Cover the upper end of a truck's sensor post, where leads and lamp fittings would otherwise show. Datum: post axis, z = 0 at the underside of the carrying plate, front toward −y.

The post is 76.2 mm round. The plate is 12.7 mm thick and reaches x = ±59.3, y = −63.1 and y = 46.1, with 15.4 mm corners; it has M4 threads in its rear edge at x = ±34, z = 8. A camera hangs below it. The scanner's housing starts at z = 233, and the cover is fitted over the post before that housing goes on.

A warning lamp goes on the front at z = 165. It has a 56 mm bezel, a 22 mm stud reaching 11 mm behind the bezel, and a 29 mm nut. Stay within 75 mm of the axis to each side and to the front. Loads are the 60 g lamp and passing knocks, indoors. 400 a year.

The cover is a deep box, open below, that slips down over the post. I mould it in ABS with 2.5 mm walls, parted at the lower rim so that it draws straight off its core.

It narrows upward from 127 to 86 mm in width over 232.5 mm. The sides thus lean by 5.0°, and front and back by 1.4°, which gives the draft. At the plate's upper edge it clears the plate by nearly 0.6 mm all round. A lower rim 0.5 mm smaller on every side would leave 0.1 mm, which is too little: a moulding of this size strays by about 0.3 mm across, and paint thickens the plate. Front and back are so steep that an overlap of 0.1 mm a side can hold the cover over 4 mm high, where its screw holes miss the threads and its top is in the way of the scanner's housing. The top is closed except for a 77 mm hole, 0.8 mm over the post, and ends 0.5 mm below the scanner's housing.

The front stands 62.6 mm from the axis at the lamp, so the stud ends 13.5 mm short of the post. With 18 mm corners the front is flat over 62 mm there, enough for the 56 mm bezel. The 22.5 mm lamp hole and two 4.5 mm screw holes at the back are drilled after moulding, which keeps slides out of the tool.

The part in CadQuery (millimetres):

```python
"""Cowl."""

import math
import cadquery as cq

sin = lambda degrees: math.sin(math.radians(degrees))
cos = lambda degrees: math.cos(math.radians(degrees))
SIDES = (-1, 1)
CLEAR = {3: 3.4, 4: 4.5, 5: 5.5, 6: 6.6, 8: 9, 10: 11}  # ISO 273 medium
MAST_D = 76.2
MAST_TOP = 1665
COWL_Z, COWL_WALL, COWL_LOW, COWL_HIGH, COWL_R = 1432, 2.5, (63.5, -66.5, 49.5), (43, -61, 44), 18  # half width, front, back; clears the plate's upper edge by 0.57
COWL_SCREW_X = 34
COWL_SCREW_Z = 1440
SPOT_Z = 1597

COWL_H = MAST_TOP - 0.5 - COWL_Z
cowl_size = lambda z: [a + (b - a) * z / COWL_H for a, b in zip(COWL_LOW, COWL_HIGH)]
COWL_LEAN = math.degrees(math.atan((COWL_HIGH[1] - COWL_LOW[1]) / COWL_H))


def cowl_section(z, inset=0):
    half, front, back = cowl_size(z)
    return (
        cq.Sketch()
        .rect(2 * (half - inset), back - front - 2 * inset)
        .vertices()
        .fillet(COWL_R - inset)
        .moved(cq.Location(cq.Vector(0, (front + back) / 2, z)))
    )


def cowl_body(inset, below=0):
    return (
        cq.Workplane("XY")
        .placeSketch(cowl_section(-below, inset), cowl_section(COWL_H - inset, inset))
        .loft(ruled=True)
    )


SPOT_AT = cq.Vector(0, cowl_size(SPOT_Z - COWL_Z)[1], SPOT_Z - COWL_Z)
SPOT_WAY = cq.Vector(0, -cos(COWL_LEAN), sin(COWL_LEAN))
COWL_BACK = cowl_size(COWL_SCREW_Z - COWL_Z)[2]


def cowl_moulding():
    mast_hole = (
        cq.Workplane("XY", origin=(0, 0, COWL_H))
        .circle((MAST_D + 0.8) / 2)
        .extrude(-COWL_WALL)
    )
    return cowl_body(0).cut(cowl_body(COWL_WALL, 1)).cut(mast_hole)


spot_hole = (
    cq.Workplane(cq.Plane(origin=SPOT_AT + SPOT_WAY, xDir=(1, 0, 0), normal=SPOT_WAY))
    .circle(22.5 / 2)
    .extrude(-6)
)
screw_holes = (
    cq.Workplane("XZ", origin=(0, COWL_BACK + 1, COWL_SCREW_Z - COWL_Z))
    .pushPoints([(s * COWL_SCREW_X, 0) for s in SIDES])
    .circle(CLEAR[4] / 2)
    .extrude(5)
)

result = cowl_moulding().cut(spot_hole).cut(screw_holes)
```
